The boom of a desktop teaching arm is driven by a hobby servo. This piece passes the servo's torque to the boom's crank, a beam of an 8 mm construction kit. Datum: the end of the servo's collar, on its axis.

- Servo output: 25-tooth spline, 5.9 mm across and 3.8 mm long, with an M3 thread in its end. The collar doesn't turn.
- The crank's inner face lies 8.2 mm from the datum. Two kit pins come out of it, 8 mm to either side of the axis. Their holes are 4.9 mm, counterbored 6.2 mm at both ends, seats 6.4 mm apart.
- Nothing may touch the crank's face but the pins' collars.
- Stall torque 1.0 N m, both ways, with no play at the spline.
- It should also take two kit cross axles of 4.8 mm, 8 mm from the axis, for other builds.
- 10,000 a year.

At stall the spline sees 1.0 N m at a mean radius of 2.8 mm, or 357 N. Shared by 25 teeth, 0.3 mm high and engaged for 3.1 mm behind the lead-in, that is about 15 MPa. Moulded acetal stands it, and a socket 0.04 mm tight takes out the play.

The wheel is 7.8 mm thick, which leaves 0.2 mm to the collar and 0.2 mm to the crank. Inside that thickness lie a 3.6 mm socket, a 1.6 mm web under the screw's head, and a 2.6 mm recess that sinks the 2.4 mm head.

The two pin holes, 16 mm apart, carry 63 N each at stall. The two cross holes lie at right angles to them.

The rim is 23.6 mm across and 1.4 mm thick. Between the hub, the holes and the rim the disc is thinned to a 2.2 mm web, which avoids thick plastic. Two plates form everything, with no slide.

The model, in build123d:

```python
"""Boom wheel. Origin on the axis, in the middle of its thickness; z runs toward the crank, and the end of the servo's collar lies at z = -4.1."""

import math
from dataclasses import dataclass
from functools import cache
from build123d import *

Z = Vector(0, 0, 1)
BOTH = (-1, 1)
ON_FLOOR = (Align.CENTER, Align.CENTER, Align.MIN)
PITCH = 8
BEAM_T = 7.8
HOLE = 4.9
CBORE = 6.2
SEAT = 3.2  # from a hole's middle to the floor of its counterbores
CROSS = 4.73
CROSS_RIB = 1.8
DRAFT = 0.6
SIDE_DRAFT = 0.9
LEAN = math.tan(math.radians(DRAFT))
RING = 7.1  # across the ring round a kit hole; this wheel's pockets leave 0.3 more all round
WEB = 2.2
WHEEL_D, WHEEL_RIM, WHEEL_HUB = 23.6, 1.4, 9.2
SPLINE_DEEP, SPLINE_TIGHT = 0.3, 0.04  # hobby servo splines, 4.8 x 21 teeth and 5.9 x 25


@dataclass(frozen=True)
class Servo:
    """Catalogue sizes of a hobby servo, from the underside of its ears."""
    length: float
    width: float
    ears: float
    ear_holes: tuple
    ear_hole: float
    up: float
    down: float
    axis: float
    collar: float
    collar_h: float
    gear_cover: float
    spline: float
    teeth: int
    spline_h: float
    screw: float
    wire: float


STANDARD = Servo(40.4, 20, 54.5, (49.5, 10), 4.4, 10, 26.7, 10.1, 13, 1.6, 10, 5.9, 25, 3.8, 3, 1.3)
HORN_WEB = 1.6  # under the head of a wheel's screw


def heading(angle):
    return Vector(math.cos(math.radians(angle)), math.sin(math.radians(angle)), 0)


def turned(*profile):
    with BuildPart() as part:
        with BuildSketch(Plane.XZ):
            Polygon(*profile, align=None)
        revolve(axis=Axis.Z)
    return part.part


def drafted(sketch, z0, z1, angle=DRAFT):
    """The sketch drawn from z0 to z1, narrowing by the draft."""
    start = Plane((0, 0, z0), z_dir=Z * (z1 - z0))
    with BuildPart() as part:
        for face in sketch.faces():
            prism = extrude(Pos(0, 0, z0) * face, amount=abs(z1 - z0), dir=start.z_dir, mode=Mode.PRIVATE).solid()
            add(prism.draft(prism.faces().filter_by(Plane.XY, reverse=True), start, angle))
    return part.part


def slab(sketch, thickness=BEAM_T, angle=SIDE_DRAFT):
    """Drafted both ways from a parting line in the middle."""
    with BuildPart() as part:
        add(drafted(sketch, 0, thickness / 2, angle))
        mirror(about=Plane.XY)
    return part.part


def sunk(sketch, depth, face=BEAM_T / 2):
    """A pocket in each face of a slab."""
    return [drafted(sketch, face * s, (face - depth) * s) for s in BOTH]


def disc(d, at=(0, 0)):
    with BuildSketch() as sketch:
        with Locations(at):
            Circle(d / 2)
    return sketch.sketch


@cache
def pin_hole(lead=1):
    """Through a beam: a waist in the middle, a counterbore at each end."""
    half = [(HOLE / 2 + SEAT * LEAN, SEAT), (CBORE / 2, SEAT), (CBORE / 2 + lead * LEAN, SEAT + lead), (0, SEAT + lead)]
    return turned(*[(r, -z) for r, z in half[::-1]], (HOLE / 2, 0), *half)


def cross(d=CROSS, rib=CROSS_RIB):
    with BuildSketch() as sketch:
        Rectangle(PITCH, rib)
        Rectangle(rib, PITCH)
        Circle(d / 2, mode=Mode.INTERSECT)
    return sketch.sketch


@cache
def cross_hole(z0=-PITCH / 2, z1=PITCH / 2):
    with BuildPart() as part:
        extrude(Plane.XY.offset(z0) * cross(), amount=z1 - z0)
    return part.part


def wheel_blank():
    """Two pin holes and two cross holes, one pitch from the centre."""
    with BuildSketch() as spaces:
        Circle(WHEEL_D / 2 - WHEEL_RIM)
        Circle(WHEEL_HUB / 2, mode=Mode.SUBTRACT)
        with PolarLocations(PITCH, 4):
            Circle(RING / 2 + 0.3, mode=Mode.SUBTRACT)
    with BuildPart() as part:
        add(slab(disc(WHEEL_D)))
        add(sunk(spaces.sketch, (BEAM_T - WEB) / 2), mode=Mode.SUBTRACT)
        with GridLocations(0, 2 * PITCH, 1, 2):
            add(pin_hole(), mode=Mode.SUBTRACT)
        with GridLocations(2 * PITCH, 0, 2, 1):
            add(cross_hole(), mode=Mode.SUBTRACT)
    return part.part


def spline(servo, tight=0):
    with BuildSketch() as sketch:
        Polygon(*[heading(180 * k / servo.teeth) * ((servo.spline - tight) / 2 - SPLINE_DEEP * (k % 2)) for k in range(2 * servo.teeth)], align=None)
    return sketch.sketch


def spline_socket(servo, depth):
    """Along +z, with a lead-in at its mouth."""
    with BuildPart() as part:
        extrude(spline(servo, SPLINE_TIGHT), amount=depth)
        Cone(servo.spline / 2 + 0.2, servo.spline / 2 - 0.4, 0.6, align=ON_FLOOR)
    return part.part


def spline_floor(servo):
    """In a wheel whose face runs 0.2 from the servo's collar."""
    return servo.spline_h - 0.2 - BEAM_T / 2


floor = spline_floor(STANDARD)
with BuildPart() as part:
    add(wheel_blank())
    with Locations((0, 0, -BEAM_T / 2)):
        add(spline_socket(STANDARD, floor + BEAM_T / 2), mode=Mode.SUBTRACT)
    Cylinder(STANDARD.screw * 0.57, BEAM_T, mode=Mode.SUBTRACT)
    add(drafted(disc(CBORE + 0.1), BEAM_T / 2, floor + HORN_WEB), mode=Mode.SUBTRACT)

result = part.part
```
